This bracket carries the screw-holding nose of a screwdriving head on its own guide block and moves 15 mm down. Datum: the centre of the block's front face; x right, y forwards, z up, in mm.
- Block: 34 wide, M4 threads 6 deep at x ±13, z ±13. The bracket must sit square on it.
- Nose tube: 15 diameter, upright at x 0, y 48, from z −70 to −19. Its height and direction are set by hand, then held.
- Hanger rod: 6 diameter with an M3 thread in its foot, at x 26, y 32, foot at z −32. It pushes down with up to 121 N, and lifts the bracket on the way back.
- Fixed rod: 6 diameter, at x 25, y 10, passing through. A 9 mm spring round it presses down at z −11 with 13 N.
- On that rod a 13 mm buffer, top at z −47, stops the bracket after 15 mm.
- Indoors, 400 a year.

Five interfaces in two directions suit one block of 6061-T6, milled and anodised. Bolting it up from plates would add errors between block and tube.

A rib 2 mm high bears on the block's left side and squares the bracket before its screws are tightened. The upright is 17 mm thick below, where it holds the spring's seat and the buffer's recess, and 8 mm above.

A 10 mm shelf carries tube and hanger. The hanger's 121 N acts 15 mm in front of the upright: 1,815 N mm on a 22 × 10 mm section is about 5 MPa. The rod's foot sits in a pocket 3 mm deep, so the push goes into metal. The M3 screw carries just the lift: the weight of bracket, block and nose, and the spring's 13 N.

The tube goes through a reamed bore 20 mm long. A 1.5 mm slit and two M4 screws clamp it, so it can slide and turn when loose. The buffer's recess is 7 mm deep, which puts its floor at z −32, 15 mm above the buffer.

The part in CadQuery (millimetres):

```python
"""Nose bracket.

The origin is on the nose tube's axis, level with the block's middle; x is right, y to the rear, z up.
The block's front face is at y = 48, so the brief's y is 48 minus the y used here.
Only NOSE_Z and STOP_Z are measured from the plate that the fixed rod hangs from.
"""

import math
import cadquery as cq

APPROACH = 15  # nose and bit go down together, as far as the rail allows
CHAMFER = 0.3  # lead-in chamfer at the mouth of a fit
POINT = math.tan(math.radians(31))  # height of a 118 degree drill point for each mm of radius
METRIC = {3: (0.5, 3.4, 6.5, 5.5, 2.5), 4: (0.7, 4.5, 8, 7, 3), 5: (0.8, 5.5, 9.5, 8.5, 4), 6: (1, 6.6, 11, 10, 5)}
M3_SINK = 3.5
M4_SINK = 4.5
RAIL_Y = 72
BLOCK_H = 24
BLOCK_W = 34
BLOCK_HOLES = 26
BLOCK_Y = RAIL_Y - BLOCK_H
NOSE_Z = -224
BLOCK_SCREWS = [(i * BLOCK_HOLES / 2, k * BLOCK_HOLES / 2) for k in (1, -1) for i in (-1, 1)]
SLIDE_LEFT, SLIDE_RIGHT, RIB_H = -22, 19, 2  # the rib is the datum for the block
SLOT_W, SLOT_R = 16, 2.7
SHELF_T = 10
EAR_RIGHT, EAR_FRONT, EAR_R = 34, 7, 3.5
NOSE_TOP, NOSE_THIN, NOSE_FRONT, NOTCH_LOW, SLOPE_TOP = 19, 40, 31, -1, -2  # heights from the block's middle; NOSE_THIN and NOSE_FRONT are the y of the upright's front, above and below
LEDGE = SLOPE_TOP - (NOSE_THIN - NOSE_FRONT)
NOSE_SHELF, CLAMP_H, CLAMP_R, CLAMP_EAR, CLAMP_SLIT = -29, 20, 12, -8, 1.5
CLAMP_SCREW_X, CLAMP_SCREWS = -17, (NOSE_SHELF - 5, NOSE_SHELF - 15)
ROD_D = 6  # ground bar, f7
SPRING_ROD, SPRING_ROD_L, SPRING_ROD_PILOT = (25, 38), 280, 5
HANGER = (26, 16)
HANGER_PILOT = 3
BUFFER_H = 4
BUFFER_ROOM = 14
STOP_Z = SPRING_ROD_PILOT - SPRING_ROD_L
BUFFER_RECESS = STOP_Z + BUFFER_H + APPROACH - (NOSE_Z + NOSE_SHELF - SHELF_T)
TUBE_D = 15


def block(xs, ys, zs):
    """A box between two values on each axis."""
    size = [abs(b - a) for a, b in (xs, ys, zs)]
    return cq.Workplane("XY").box(*size).translate((sum(xs) / 2, sum(ys) / 2, sum(zs) / 2))


def across(y):
    """A plane for outlines in (x, z) at that y; its normal points to the front."""
    return cq.Workplane("XZ", origin=(0, y, 0))


NOSE_LOW = NOSE_SHELF - SHELF_T

# upright
bracket = (
    cq.Workplane("YZ", origin=(SLIDE_LEFT, 0, 0))
    .polyline([(BLOCK_Y, NOSE_LOW), (BLOCK_Y, NOSE_TOP), (NOSE_THIN, NOSE_TOP), (NOSE_THIN, SLOPE_TOP), (NOSE_FRONT, LEDGE), (NOSE_FRONT, NOSE_LOW)])
    .close()
    .extrude(EAR_RIGHT - SLIDE_LEFT)
)
bracket = bracket.cut(block((SLIDE_RIGHT, EAR_RIGHT), (NOSE_FRONT, BLOCK_Y), (LEDGE, NOSE_TOP)))  # the spring's seat
notch = block((-SLOT_W / 2, SLOT_W / 2), (NOSE_THIN, BLOCK_Y), (NOTCH_LOW, NOSE_TOP)).edges("|Y and <Z").fillet(SLOT_R)
bracket = bracket.cut(notch)
bracket = bracket.union(block((SLIDE_LEFT, -BLOCK_W / 2), (BLOCK_Y, BLOCK_Y + RIB_H), (NOSE_LOW, NOSE_TOP)))

# shelf
shelf = (
    cq.Workplane("XY", origin=(0, 0, NOSE_LOW))
    .polyline([(SLIDE_LEFT, NOSE_FRONT), (SLIDE_LEFT, 0), (CLAMP_R, 0), (CLAMP_R, EAR_FRONT), (EAR_RIGHT, EAR_FRONT), (EAR_RIGHT, NOSE_FRONT)])
    .close()
    .extrude(SHELF_T)
    .edges("|Z")
    .edges(cq.selectors.NearestToPointSelector((CLAMP_R, EAR_FRONT, NOSE_LOW + SHELF_T / 2)))
    .fillet(EAR_R)
)
bracket = bracket.union(shelf)

# clamp
ear_x = -math.sqrt(CLAMP_R**2 - CLAMP_EAR**2)  # where the ear's front meets the round
clamp = (
    cq.Workplane("XY", origin=(0, 0, NOSE_SHELF))
    .moveTo(SLIDE_LEFT, CLAMP_EAR)
    .lineTo(ear_x, CLAMP_EAR)
    .threePointArc((0, -CLAMP_R), (CLAMP_R, 0))
    .lineTo(CLAMP_R, CLAMP_R)
    .lineTo(SLIDE_LEFT, CLAMP_R)
    .close()
    .extrude(-CLAMP_H)
    .edges("|Z")
    .edges(cq.selectors.NearestToPointSelector((ear_x, CLAMP_EAR, NOSE_SHELF - CLAMP_H / 2)))
    .fillet(EAR_R - 0.3)
)
bracket = bracket.union(clamp)

# nose tube
bracket = bracket.copyWorkplane(cq.Workplane("XY", origin=(0, 0, NOSE_SHELF))).cskHole(TUBE_D, TUBE_D + 2 * CHAMFER, 90)

# block screws
bracket = (
    bracket.copyWorkplane(across(NOSE_THIN))
    .pushPoints(BLOCK_SCREWS[:2])
    .cboreHole(METRIC[4][1], METRIC[4][2], M4_SINK)
    .copyWorkplane(across(NOSE_FRONT))
    .pushPoints(BLOCK_SCREWS[2:])
    .cboreHole(METRIC[4][1], METRIC[4][2], M4_SINK + 1)
)

# clamp screws: clear in the ear, tapped behind the slit; the upper one ends in the shelf
thread_end = CLAMP_R - CLAMP_EAR
bracket = (
    bracket.copyWorkplane(across(CLAMP_EAR))
    .pushPoints([(CLAMP_SCREW_X, z) for z in CLAMP_SCREWS])
    .cboreHole(4, METRIC[4][1], -CLAMP_EAR, thread_end)
)
pitch = METRIC[4][0]
drill_r = (4 - pitch) / 2
drill_end = thread_end + 3 * pitch
tap_drill = (
    cq.Workplane("XY", origin=(CLAMP_SCREW_X, CLAMP_EAR, CLAMP_SCREWS[0]))
    .polyline([(0, 0), (drill_r, 0), (drill_r, drill_end), (0, drill_end + drill_r * POINT)])
    .close()
    .revolve(360, (0, 0), (0, 1))
)
bracket = bracket.cut(tap_drill)

# spring rod and hanger
bracket = (
    bracket.copyWorkplane(cq.Workplane("YX", origin=(*SPRING_ROD, NOSE_LOW)))
    .cboreHole(METRIC[ROD_D][1], BUFFER_ROOM, BUFFER_RECESS)
    .copyWorkplane(cq.Workplane("YX", origin=(*HANGER, NOSE_LOW)))
    .cboreHole(METRIC[3][1], METRIC[3][2], M3_SINK)
    .copyWorkplane(cq.Workplane("XY", origin=(*HANGER, NOSE_SHELF)))
    .hole(ROD_D + 0.1, HANGER_PILOT)
)

# clamp slit
bracket = bracket.cut(block((SLIDE_LEFT, 0), (-CLAMP_SLIT / 2, CLAMP_SLIT / 2), (NOSE_SHELF - CLAMP_H, NOSE_SHELF)))

result = bracket
```
